- Wipes the floor behind a robot vacuum, wetted from a flat water tank above it.
- Datum: the robot's centre, X forward, Y left, mm.
- The tank's outer radius is 174. The suction mouth's guard stands ahead of it, at X −68.
- Hook tapes under the tank hold the cloth. They lie from X −96 to −80, out to Y ±124, and along the rim from radius 152 to 167, 118° to 175° from straight ahead on both sides.
- Two wicks wet it at X −89, Y ±55.
- A separate pull strip, 220 long, 7 wide and 2 thick, edges the front from X −77 to −70.
- The tapes' faces lie 2.2 above the floor.
- It is pressed with about 3 N, dragged with 1.5 N, peeled off and washed often.
- 50,000 a year with new robots.

All the tapes must grip, so the cloth covers nearly the whole tank. It is a segment of a circle of radius 172.5 mm, 1.5 mm inside the tank's rim, and reaches forward to X −71. That wipes a band 307 mm wide, with some 216 cm² of cloth.

The fabric is 2 mm thick. It fills the 2.2 mm under the tapes but for 0.2 mm, and the tank settles until the cloth lies on the floor.

A steel-rule die cuts the outline in one stroke. The front edge has a notch 6 mm deep and 220 mm long. The pull strip is sewn into it edge to edge, so the seam adds no second layer under the tank. The two front corners are rounded to 6 mm, as sharp ones would fray and curl in the wash.

The part in build123d (millimetres):

```python
"""Mop cloth."""

from build123d import *

TANK_R = 174
CLOTH_T = 2


def rect(x0, x1, y0, y1, corner=0):
    with BuildSketch() as sketch:
        with Locations(((x0 + x1) / 2, (y0 + y1) / 2)):
            size = abs(x1 - x0), abs(y1 - y0)
            RectangleRounded(*size, corner) if corner else Rectangle(*size)
    return sketch.face()


def disc(diameter, at=(0, 0)):
    with BuildSketch() as sketch:
        with Locations(at):
            Circle(diameter / 2)
    return sketch.face()


def region(*faces, less=(), within=None):
    """Sketches joined, less others, and trimmed to one more."""
    with BuildSketch() as sketch:
        add(faces)
        if less:
            add(less, mode=Mode.SUBTRACT)
        if within:
            add(within, mode=Mode.INTERSECT)
    return sketch.faces()


BINDING = (-77, -70, -110, 110)

with BuildPart() as part:
    with BuildSketch():
        add(region(disc(2 * (TANK_R - 1.5)), within=rect(-200, BINDING[1] - 1, -200, 200)))
        fillet(vertices().group_by(Axis.X)[-1], 6)
        add(rect(*BINDING), mode=Mode.SUBTRACT)
    extrude(amount=CLOTH_T)

result = part.part
```
